We need the small gear that takes a track motor's torque to the track hub of a robot that weighs 48 kg with its load. 240 a year.

All distances are from the motor's face. The shaft is 12 mm in diameter and 28 mm long. It has a 4 mm key from 10 to 26 mm, whose top stands 7.7 mm off the axis. The mating gear has 58 teeth, module 1.5, 20 degree pressure angle, and lies 66.75 mm away; its teeth run from 4.5 to 14.5 mm. The ratio is 31 to 58.

The motor already sits in a gear case when the pinion is fixed to its shaft. The case is 51.5 mm wide inside, and its rim ends at 22.5 mm. Beyond the rim is a pocket 45.5 mm wide that ends at 34 mm. Torque is 5.9 N m, 13.4 at the peak, in grease.

With 31 teeth the pitch diameter is 46.5 mm, so the peak torque makes 13.4/0.02325 = 576 N at the teeth. On a 10 mm face the tooth roots see about 107 MPa. 42CrMo4 bears that easily. The blank is turned, then hobbed and keywayed.

A 22 mm boss carries the bore on to the end of the shaft. That gives the key its full 16 mm: 1.7 mm of its height bears in the keyway, at about 72 MPa. A 34 mm recess, 5 mm deep, in the motor side takes out 31 g and stops just short of the key.

The pinion has to be locked while the motor is in its case. I therefore put an M4 set screw in the boss 24.5 mm from the motor's face, where it stands clear of the rim and a key can reach it. It sits a quarter turn from the keyway and presses on the round of the shaft.

The part in CadQuery (millimetres):

```python
"""Track pinion. z runs along the shaft, away from the motor, whose face lies at z = 97.5."""

import math
import cadquery as cq

FRAME_Y = 120
TRACK_MODULE = 1.5
PINION_TEETH = 31
GEAR_Y = (102, 112)
PRESSURE_ANGLE = 20
GEAR_BACKLASH = 0.1


def polar(r, a):
    return (r * math.cos(math.radians(a)), r * math.sin(math.radians(a)))


def toothed(module, teeth, start, end, backlash, addendum=1):
    """Involute teeth."""
    r = module * teeth / 2
    base = r * math.cos(math.radians(PRESSURE_ANGLE))
    root, tip, step = r - 1.25 * module, r + addendum * module, 360 / teeth
    radii = [root + (tip - root) * k / 7 for k in range(8)]

    def involute(q):
        return math.sqrt(max(q * q / base**2 - 1, 0)) - math.acos(min(base / q, 1))

    def half(q):
        return math.degrees(math.pi / teeth / 2 - backlash / r / 2 + involute(r) - involute(q))

    profile = cq.Workplane("XY", origin=(0, 0, start)).moveTo(*polar(root, -half(root)))
    for a in (k * step for k in range(teeth)):
        profile = (
            profile
            .spline([polar(q, a - half(q)) for q in radii[1:]], includeCurrent=True)
            .threePointArc(polar(tip, a), polar(tip, a + half(tip)))
            .spline([polar(q, a + half(q)) for q in radii[-2::-1]], includeCurrent=True)
            .threePointArc(polar(root, a + step / 2), polar(root, a + step - half(root)))
        )
    return profile.close().extrude(end - start)


PINION_BORE, PINION_KEY, PINION_RECESS = 12, (4, 7.8), (34, 5)
PINION_SCREW_Y, PINION_END = FRAME_Y + 2, FRAME_Y + 5.5  # the set screw stands clear of the case's rim, and is tightened before the case goes on

hub = cq.Workplane("XY", origin=(0, 0, GEAR_Y[1])).circle(22 / 2).extrude(PINION_END - GEAR_Y[1])
motor_side = cq.Workplane("XY", origin=(0, 0, GEAR_Y[0]))
recess = motor_side.circle(PINION_RECESS[0] / 2).extrude(PINION_RECESS[1])
bore = motor_side.circle(PINION_BORE / 2).extrude(PINION_END - GEAR_Y[0])
key = (
    motor_side
    .center(PINION_KEY[1] / 2, 0)
    .rect(PINION_KEY[1], PINION_KEY[0])
    .extrude(PINION_END - GEAR_Y[0])
)
screw = cq.Workplane("XZ", origin=(0, 0, PINION_SCREW_Y)).circle(4 / 2).extrude(-12)

result = (
    toothed(TRACK_MODULE, PINION_TEETH, *GEAR_Y, GEAR_BACKLASH)
    .union(hub)
    .cut(recess)
    .cut(bore)
    .cut(key)
    .cut(screw)
)
```
